Each stator slot of a small servo motor needs insulation between its two coil sides and the steel.

- The stack is 30 mm long. Its teeth are 10 mm wide with parallel flanks, 30° apart; the flanks run from radius 39.2, under the tooth tips, to a root at 53, which bends by 30° midway between teeth.
- The coils are 0.71 mm enamelled wire, fed by a 260 V pulsed drive.
- A lane 2.3 mm wide in the middle of the slot must stay open for the winding needle.
- Plastic bobbins reach 5 mm into the slot from each end and stand 0.25 mm off the steel. Neighbouring bobbins leave a 0.8 mm gap between them at the slot root.
- Posts behind the bobbins reach 6.3 mm to each side of a tooth's middle.
- The drive keeps the winding below 130 °C.

Yearly need: 60,000.

With only 0.25 mm between bobbin and steel, a moulded lining is out. A 0.2 mm PET film fits and leaves 0.05 mm of play. PET is good to about 130 °C, which is just enough here. One unbroken piece, about 53 mm wide when flat, covers the underside of one tooth tip, its flank, the root and the next tooth in the same way, so no seam faces the wire. It stops just short of the needle's lane. With the lane's 2.3 mm measured square to the tooth, the edges would leave only 2.22 mm straight across, 0.08 mm too little, so both are cut back by a further 0.2 mm. That leaves 2.61 mm, and the 0.3 mm to spare is room for the die's tolerance. The bobbins' inner flanges leave the same 2.22 mm, so their designer is asked to take 0.1 mm off each side of them, which opens the lane there to 2.41 mm.

The film is cut on a steel-rule die and creased hot at five bends, with an inner radius of 0.2 mm so that it lies in the corners.

At the slot's ends the bobbins cover the steel except at the gap between them. There a cuff 14 mm wide stands 2.5 mm out of the stack and closes the direct path from coil to core. It ends about 0.9 mm short of the posts. Elsewhere the film ends flush with the stack.

The part in FreeCAD (millimetres):

```python
"""Slot liner. One unbroken film between a slot's two coil sides and the steel; z = 0 is the middle of the stack."""

import FreeCAD as App
import Part
from FreeCAD import Vector
from math import cos, radians, sin, tan

TEETH = 12
SHEET = 0.5
SHEETS = 60
STACK_L = SHEET * SHEETS
STATOR_D = 119.9
TOOTH_W = 10
TOOTH_ROOT = 53
TOOTH_NECK = 39.2
LINER_T = 0.2
LINER_BEND = 0.2
LINER_CUFF = (14, 2.5)  # stands out of the stack behind the gap between two bobbins: width, height
NEEDLE_LANE = 2.3  # for the winding needle in the middle of each slot, measured square to a tooth: 2.22 straight across
LINER_TRIM = 0.2  # off each edge of the film, which leaves the needle 2.61 straight across


def polar(r, angle):
    return r * cos(radians(angle)), r * sin(radians(angle))


def slope(length, angle):
    return length * tan(radians(angle))


def coil_edge(r, gap=NEEDLE_LANE):
    """Half width of a tooth's winding room at the radius r."""
    return slope(r, 180 / TEETH) - gap / 2


def liner_path(inset=0):
    """Corners of a slot's lining, from one tooth's tip round to the next one's."""
    half = 180 / TEETH
    neck, flank, root = TOOTH_NECK + inset, TOOTH_W / 2 + inset, TOOTH_ROOT - inset
    side = [(neck, coil_edge(TOOTH_NECK) - LINER_TRIM), (neck, flank), (root, flank)]
    c, s = polar(1, 2 * half)
    points = [*side, (root, slope(root, half)), *[(x * c + y * s, x * s - y * c) for x, y in reversed(side)]]
    return [Vector(x, y, 0) for x, y in points]


def rounded(points, radius):
    """Edges of an open polyline with an arc at each corner."""
    edges, start = [], points[0]
    for before, corner, after in zip(points, points[1:], points[2:]):
        u, v = (before - corner).normalize(), (after - corner).normalize()
        half = u.getAngle(v) / 2
        reach = radius / tan(half)
        first, last = corner + u * reach, corner + v * reach
        middle = corner + (u + v).normalize() * (radius / sin(half) - radius)
        edges.append(Part.LineSegment(start, first).toShape())
        edges.append(Part.Arc(first, middle, last).toShape())
        start = last
    edges.append(Part.LineSegment(start, points[-1]).toShape())
    return edges


outer, inner = liner_path(), liner_path(LINER_T)
profile = Part.Wire([
    *rounded(outer, LINER_BEND + LINER_T),
    Part.LineSegment(outer[-1], inner[-1]).toShape(),
    *rounded(inner[::-1], LINER_BEND),
    Part.LineSegment(inner[0], outer[0]).toShape(),
])
length = STACK_L + 2 * LINER_CUFF[1]
part = Part.Face(profile).extrude(Vector(0, 0, length))
part.translate(Vector(0, 0, -length / 2))
for z in (STACK_L / 2, -STACK_L / 2 - LINER_CUFF[1]):
    waste = Part.makeCylinder(STATOR_D / 2, LINER_CUFF[1], Vector(0, 0, z))
    cuff = Part.makeCylinder(LINER_CUFF[0] / 2, LINER_CUFF[1], outer[3] + Vector(0, 0, z))
    part = part.cut(waste.cut(cuff))

result = part
Part.show(result)
```
